In a hydraulic motor of 9 to 10 cc/rev, this rotor turns inside a ring-shaped one with seven round teeth, each of 8 mm radius on a 27 mm radius circle. The two centres are 2.8 mm apart, and the gap at the tooth tips should be 0.03 mm. It sits on a 14.28 mm shaft whose 5 mm wide, 12 mm long key reaches 9.14 mm from the axis, and it must be free to slide along it. Flat faces 14.60 mm apart enclose it, with 0.02 to 0.05 mm of total play wanted. Oil at up to 172 bar acts on one side at a time, in either direction, and torque peaks at 35.6 N m. It is always bathed in oil at up to 80 °C. The factory needs 20,000 a year.

Seven outer teeth call for six lobes. The flank follows the path of an outer tooth's centre, moved inward by 8.03 mm: the tooth's radius plus the wanted gap. It is drawn in arcs laid through 96 points a lobe, which keep within 0.001 mm of the true curve. Through 24 points a lobe, they would stand up to 0.016 mm proud of it beside the roots and leave only 0.014 mm of the gap. Tips come to 21.77 mm radius and roots to 16.17 mm. With a width of 14.56 mm this gives about 9.5 cc/rev and 0.04 mm of side play.

The outline has no undercuts, so at this volume it is pressed and sintered from steel powder, keyway included. Sintering alone won't hold the tip gap. The flanks are therefore sized in a press, the piece is hardened in gas to 50 HRC, the faces and bore are ground, and rotors are paired.

The 14.31 mm bore and 5.05 mm keyway slide freely on shaft and key. The keyway ends 9.7 mm from the axis, clear of the key's top. It lies under a lobe, where 12 mm of metal remains, and its corners are rounded to 0.5 mm.

CAD program (CadQuery, mm):

```python
"""Inner rotor."""

from math import cos, hypot, pi, sin
import cadquery as cq

TEETH = 7
ECC = 2.8
TOOTH_CIRCLE = 27
TOOTH_R = 8
TIP_GAP = 0.03
SIDE_PLAY = 0.04
RING_W = 14.6
SHAFT_BORE = 14.31
EDGE = 0.5
ROTOR_KEY = (12, 5)
KEY_PLAY = 0.05
KEYWAY_TO = 9.7
ROTOR_W = RING_W - SIDE_PLAY


def lobe_point(angle, stock):
    """The inner rotor's flank: the path of an outer tooth's centre, less the tooth's radius."""
    x = TOOTH_CIRCLE * cos(angle) + ECC * cos(TEETH * angle)
    y = TOOTH_CIRCLE * sin(angle) + ECC * sin(TEETH * angle)
    nx = TOOTH_CIRCLE * cos(angle) + TEETH * ECC * cos(TEETH * angle)
    ny = TOOTH_CIRCLE * sin(angle) + TEETH * ECC * sin(TEETH * angle)
    scale = (TOOTH_R + TIP_GAP - stock) / hypot(nx, ny)
    return x - scale * nx, y - scale * ny


stock = 0

# With 24 points a lobe, the arcs would stand 0.016 mm proud beside the roots
count = 96 * (TEETH - 1)
base = cq.Workplane("XY", origin=(0, 0, -stock))

profile = base.moveTo(*lobe_point(0, stock))
for start in range(0, count, 2):
    profile = profile.threePointArc(
        *[lobe_point(2 * pi * (start + k) / count, stock) for k in (1, 2)]
    )

keyway = (
    cq.Workplane("XY", origin=(0, 0, -stock))
    .box(
        KEYWAY_TO,
        ROTOR_KEY[1] + KEY_PLAY,
        ROTOR_W + 2 * stock,
        centered=(False, True, False),
    )
    .edges("|Z")
    .fillet(EDGE)
)

result = (
    profile.close()
    .moveTo(0, 0)
    .circle(SHAFT_BORE / 2 - stock)
    .extrude(ROTOR_W + 2 * stock)
    .cut(keyway)
)
```
